When a grab's shell is fully open, something on the girder has to stop it before the rams run out of stroke. Please design that stop.

Take the shell's pivot axis as datum. The girder's side wall is flat and upright. A 15 mm thick stiffener on the shell swings in parallel to it, with its faces 15 and 30 mm off the wall. It arrives with an upright flat edge, 174 mm inward of the pivot, that runs from 91 to 147 mm above it. On closing, the edge moves away outward. The wall further inward is free.

The rams may go on pulling after contact: 62 kN on each stop, level, 121 mm above the pivot. Wet ash lies everywhere. We use 120 a year.

A plain block welded to the wall is enough: 70 mm long, 60 mm high and 30 mm thick, plasma-cut from S355. The 30 mm brings its face out level with the far side of the stiffener, so the full 15 mm of that plate bears.

The corners are rounded by 5 mm, which leaves 50 mm of flat. Centred at 121 mm, that flat runs from 96 to 146 mm and stays inside the stiffener's straight edge. The pressure is 62,000 / (15 × 50) = 83 MPa, well under yield.

The push acts 22.5 mm off the wall and tries to tip the block with 1.4 kN·m. Laying the 70 mm side along the push spreads that to about 20 kN at each end of the weld. Nothing on the block needs machining.

The model, in OpenSCAD:

```openscad
// Stop pad.
//
// The origin is the middle of the face on the wall, 121 mm above the pivot axis and 209 mm inward of it.
// x runs level along the wall, y up and z off the wall.

$fn = 96;

STOP_L = 70;
STOP_H = 60;
STOP_T = 30;
corner_r = 5;

linear_extrude(STOP_T)
    offset(r = corner_r)
        square([STOP_L - 2 * corner_r, STOP_H - 2 * corner_r], center = true);
```
